A notebook's processor gives off 12 W, which a heat pipe brings to an aluminium plate 40 mm wide; this part passes it to the air of a small blower, in rooms of up to 35 °C. It is soldered under the plate. Measured down from the plate's underside, the blower's outlet, 38 mm wide, reaches from 1.3 to 9.3 mm and the case floor lies at 10.3 mm. The rear wall with the exhaust slots is 20 mm behind the outlet. The maker needs 100,000 a year.

The room is about 38 x 20 x 10 mm, so the surface has to come from many thin fins. I fold them from one strip of 0.2 mm pure aluminium: 26 fins at 1.5 mm pitch, 9.5 high and 17 long, 37.7 mm wide to match the outlet. Extrusion can't hold walls this thin with gaps seven times as deep as they are wide.

The 25 channels have about 25 x 2 x 17 x 9.5 = 8,100 mm² of wall. With some 80 W/m²K in gaps of 1.3 mm, 12 W needs about 12 / (80 x 0.0081) = 19 K over the passing air, to be tested with the real fan. The folds lie alternately above and below. The 13 upper ones are flat lands for the solder, and nickel plating lets it wet the aluminium. The fins stay 0.8 mm clear of the floor.

The model, in FreeCAD:

```python
"""Fin pack. z counts up from the underside of the lower folds; the plate's underside lies at z = FIN_H."""

import FreeCAD as App
import Part
from FreeCAD import Vector

FIN_T = 0.2
FIN_PITCH = 1.5
FIN_H = 9.5
FIN_L = 17
FIN_COUNT = 26

fins = [
    Part.makeBox(FIN_T, FIN_L, FIN_H, Vector(k * FIN_PITCH - FIN_T / 2, 0, 0))
    for k in range(FIN_COUNT)
]
bridges = []
for first, z in ((0, FIN_H - FIN_T), (1, 0)):
    for k in range(first, FIN_COUNT - 1, 2):
        bridges.append(Part.makeBox(FIN_PITCH, FIN_L, FIN_T, Vector(k * FIN_PITCH, 0, z)))

result = fins[0].multiFuse(fins[1:] + bridges).removeSplitter()
Part.show(result)
```
